The lift's trolley runs inside a closed mast and the film carriage hangs outside it. Two of these pieces, one each side, link them through upright slots; 600 a year. On the narrower side the slot runs from 66 to 74 mm off the centre line and must stay that narrow to keep fingers out.

Inside, the piece meets the rear face of the trolley plate, which is 326 mm high; take that face and the plate's lower edge as datum. On each side two plastic sliders cross that face where the piece lands, from 32 to 52 mm and from 274 to 294 mm above the datum; it must fit between them. Outside, it meets a mounting plate 105.5 mm behind, which reaches from 90 mm below the datum to 330 mm above. The carriage weighs 755 N with film, centred 220 mm behind the datum. Assume one side carries it all. The piece slides up and down the slot without touching.

An 8 mm slot leaves room for one thing: a flat plate on edge. I make it 5 mm thick, which leaves 1.5 mm on each side. It is laser-cut from S235 and welded to both plates, with no bends and no left or right version.

The strength comes from its height. At the trolley it is 210 mm high, from 60 to 270 mm above the datum, which clears the sliders by 8 and 4 mm. Carrying everything alone, it sees 755 x 220 / (5 x 210² / 6) = 4.5 MPa. The load is small; the height is there for long welds and to keep the overhanging carriage from nodding.

The lower edge runs level for 47.3 mm, then turns through a 20 mm radius and slopes down, 90 mm in all, so the weld on the mounting plate is 300 mm long. The upper edge is straight.

CAD program (CadQuery, mm):

```python
"""Trolley arm, drawn flat: x to the rear, y up. The brief's datum lies at x = 90.5, y = 240."""

import cadquery as cq

SHELL_REAR = 140
GROOVE_Y = (90, 109.4)
SLIDER_RELIEF = 0.5
TROLLEY_BACK = GROOVE_Y[0] + SLIDER_RELIEF
TROLLEY_ARM_T = 5
TROLLEY_ARM_Z = (300, 510)
MOUNT_Y = 196
MOUNT_Z = (150, 570)

(low, high), free = TROLLEY_ARM_Z, SHELL_REAR + 10
arm = (
    cq.Workplane("XY")
    .polyline([(TROLLEY_BACK, low), (free, low), (MOUNT_Y, MOUNT_Z[0] + 60), (MOUNT_Y, high), (TROLLEY_BACK, high)])
    .close()
    .extrude(TROLLEY_ARM_T)
    .edges(cq.selectors.NearestToPointSelector((free, low, TROLLEY_ARM_T / 2)))
    .fillet(20)
)

result = arm
```
